Please design the ram of a hand arbor press. It slides vertically in a channel 25.1 mm wide and 88 long, with flat wear plates pressed on its front and left side. An 11-tooth pinion, module 2.5, 20 degrees, shifted 0.4 modules and 28 mm wide, drives it from behind; the pinion's axis is 12.25 mm behind the ram's back face, at mid-height of the channel.

Taking that axis as datum, the foot must travel from 30 mm below it to 195 mm below it, and the ram must not run out of mesh at either end. It pushes 9.81 kN, and the teeth press it forward with 3.6 kN. It gets grease, dust and knocks on the foot. Quantity: 3,000 a year.

The teeth set the material: flank pressure is near 1,800 MPa, so I use pre-treated 42CrMo4 with the rack induction-hardened. A 25 mm square fits the channel. It is sawn from drawn bar slightly over size, the rack is cut, and the sides are ground straight after hardening.

The rack has 24 gaps at 7.85 mm, with the pitch line 2.5 mm inside the back face. The lowest gap is 23 mm from the foot. Both ends stay plain, so a pinion tooth meets solid steel there and the ram cannot leave the mesh. That gives 174 mm of travel against the 165 asked, in a length of 252.

Gaps are 5.6 mm deep with 0.95 mm root radii, which ease the stress at the tooth roots. Behind them 19.4 mm of steel remains to carry the push and its bending.

The foot's four end edges have a 1 mm chamfer. At the top of the travel the foot stands 14 mm inside the channel, with 0.1 mm of play, so a burr from a knock on a sharp edge would jam there or score the channel.

CAD program (CadQuery, mm):

```python
"""Ram, upright. The origin is the middle of its foot, not the pinion's axis; the rack is on the back, at -x."""

from math import pi, radians, tan
import cadquery as cq

MODULE, PRESSURE_ANGLE, RACK_ROOT_R = 2.5, 20, 0.95
BACKLASH = 0.1
PITCH = pi * MODULE
TOOTH_DEPTH = 2.25 * MODULE
RAM_W, RAM_L, RAM_EDGE_R = 25, 252, 0.5
FOOT_CHAMFER = 1  # keeps burrs from knocks off the channel
RACK_GAPS, RACK_START = 24, 23  # the lowest gap, from the ram's foot

mouth = PITCH / 2 + BACKLASH + 2 * MODULE * tan(radians(PRESSURE_ANGLE))
root = mouth - 2 * TOOTH_DEPTH * tan(radians(PRESSURE_ANGLE))

ram = (
    cq.Workplane("XY")
    .box(RAM_W, RAM_W, RAM_L, centered=(True, True, False))
    .edges("|Z")
    .fillet(RAM_EDGE_R)
)

# A wider block cuts the foot's chamfer, which is larger than the radius of the long edges
foot_block = (
    cq.Workplane("XY")
    .box(RAM_W + 2 * FOOT_CHAMFER, RAM_W + 2 * FOOT_CHAMFER, RAM_L, centered=(True, True, False))
    .faces("<Z")
    .edges()
    .chamfer(2 * FOOT_CHAMFER)
)
ram = ram.intersect(foot_block)

gap = (
    cq.Workplane("XZ")
    .polyline([
        (-RAM_W / 2, -mouth / 2),
        (-RAM_W / 2 + TOOTH_DEPTH, -root / 2),
        (-RAM_W / 2 + TOOTH_DEPTH, root / 2),
        (-RAM_W / 2, mouth / 2),
    ])
    .close()
    .extrude(RAM_W, both=True)
    .faces(">X")
    .edges("|Y")
    .fillet(RACK_ROOT_R)
)

for k in range(RACK_GAPS):
    ram = ram.cut(gap.translate((0, 0, RACK_START + k * PITCH)))

result = ram
```
